An aluminium piston runs in a hard-anodised aluminium bore of 50 mm, and the two must not touch. Your ring keeps them apart.

It sits in a groove on the piston, 5.5 mm wide with a root diameter of 46 mm. The lands on both sides are 49.3 mm across, and the ring has to get over one of them without tools that could scratch the piston. The bore may come out up to 0.16 mm large.

Side load on the ring is 208 N at worst, with the rod fully out. Speed reaches 800 mm/s. There is grease from assembly and none after that. Temperature runs from -20 to 70 °C. It doesn't have to seal. One per cylinder makes 50,000 a year.

Sliding on little grease against anodised aluminium suits acetal, and a small ring like this is moulded in one shot.

It is split by a 2 mm gap, so it springs open over the 49.3 mm land and closes in the groove. The gap also takes up heat: from 20 to 70 °C the ring grows by about 0.8 mm along its 150 mm circumference.

Outside it measures 49.85 mm, so it slides in the bore with little play. Pressed to the groove's root it still stands at least 0.2 mm above the lands, and the metal stays clear. At 5 mm wide it has 0.5 mm of play in the groove. The side load gives 208 / (50 × 5) = 0.8 MPa, low for acetal.

Draft is only 0.5° inside and out, which costs 0.04 mm over the width. The gate is on an end face, away from the sliding surface.

The part in build123d (millimetres):

```python
"""Wear ring."""

import math
from build123d import *

BORE = 50
WEAR_GROOVE = (16, 5.5, 46)
WEAR_RING_OD, WEAR_RING_PLAY, WEAR_RING_GAP, WEAR_RING_DRAFT = 49.85, 0.5, 2, 0.5


def half_section(points):
    """The half section (radius, z) of a round piece."""
    with BuildSketch(Plane.XZ) as section:
        Polygon(*points, align=None)
    return section.sketch


width, root_r = WEAR_GROOVE[1] - WEAR_RING_PLAY, WEAR_GROOVE[2] / 2
lean = width * math.tan(math.radians(WEAR_RING_DRAFT))
with BuildPart() as ring:
    revolve(half_section([(root_r + lean, 0), (WEAR_RING_OD / 2, 0), (WEAR_RING_OD / 2 - lean, width), (root_r, width)]), Axis.Z)
    Box(BORE, WEAR_RING_GAP, width, align=(Align.MAX, Align.CENTER, Align.MIN), mode=Mode.SUBTRACT)  # the split

result = ring.part
```
